A horizontal rail ties two posts together low in the side of a damp pump cabinet, supports the foot of a make-up tank and holds cables; a second copy, 395 higher on the other side, holds cables only, which makes 400 a year. From the cabinet's rear and the ground, the post lips have M6 nuts at x = 106 and 1094, heights 434 and 467, and their inner edges are at x = 122 and 1078. The tank's mounting plate lies on the rail's inner face with M6 threads at x = 217 and 417, height 460; the tank begins 8 inboard of that face, its underside is at 425, and full it weighs 140 N.

Damp air and no need for welding point to galvanised sheet, 2.5 thick, laser-cut and folded: the faces keep their zinc, which also shields the bare steel of the cut edges and holes beside it. These may stain with rust, but nothing has to be painted.

The web is 70 high and 1010 long, and lies flat on both post lips. Four 6.6 holes take its screws. A 30 flange along the lower edge turns inward and stiffens it. At the bottom it passes 5.5 under the tank; along the upper edge it would run into the tank. It stops 3 short of each lip.

Even if the whole tank hung here, 140 N at x = 317 gives a moment of 23 N m and about 8 MPa.

Two 6.6 holes take the tank plate's screws. Beyond the tank there are seven pairs of 7 × 12 slots at 75 pitch for cable ties. On the other side the tank holes stay empty, which is cheaper than a second part.

The part in CadQuery (millimetres):

```python
"""Lower rail."""

import cadquery as cq

DEPTH = 1200
LIP_X = 122
LIP_SCREW_X = 106
CLEAR6 = 6.6
RAIL_T, RAIL_X, RAIL_FLANGE = 2.5, 95, 30
LOWER_RAIL = (417, 487, (434, 467))
SLOT_X, SLOT_PITCH, SLOT = 578, 75, (7, 12)
SADDLE_X = 317
SADDLE_Z = 565
SADDLE_SCREWS = [(SADDLE_X + dx, SADDLE_Z + dz) for dx in (-100, 100) for dz in (-105, 105)]

FLANGE_SPAN = (LIP_X + 3, DEPTH - LIP_X - 3)

low, high, screws = LOWER_RAIL

rail_web = cq.Workplane("XY").box(
    DEPTH - 2 * RAIL_X, RAIL_T, high - low - 2 * RAIL_T, centered=False
).translate((RAIL_X, -RAIL_T, low + 2 * RAIL_T))

rail_flange = (
    cq.Workplane("YZ", origin=(FLANGE_SPAN[0], 0, 0))
    .moveTo(RAIL_FLANGE - RAIL_T, low)
    .lineTo(RAIL_T, low)
    .tangentArcPoint((-2 * RAIL_T, 2 * RAIL_T))
    .lineTo(-RAIL_T, low + 3 * RAIL_T)
    .lineTo(0, low + 3 * RAIL_T)
    .lineTo(0, low + 2 * RAIL_T)
    .tangentArcPoint((RAIL_T, -RAIL_T))
    .lineTo(RAIL_FLANGE - RAIL_T, low + RAIL_T)
    .close()
    .extrude(FLANGE_SPAN[1] - FLANGE_SPAN[0])
)

tie_slots = (
    cq.Workplane("XZ")
    .pushPoints([(SLOT_X + i * SLOT_PITCH, z) for i in range(7) for z in screws])
    .rect(*SLOT)
    .extrude(5, both=True)
)

holes = (
    cq.Workplane("XZ")
    .pushPoints([(x, z) for x in (LIP_SCREW_X, DEPTH - LIP_SCREW_X) for z in screws] + SADDLE_SCREWS)
    .circle(CLEAR6 / 2)
    .extrude(8, both=True)
)

result = rail_web.union(rail_flange).cut(tie_slots).cut(holes)
```
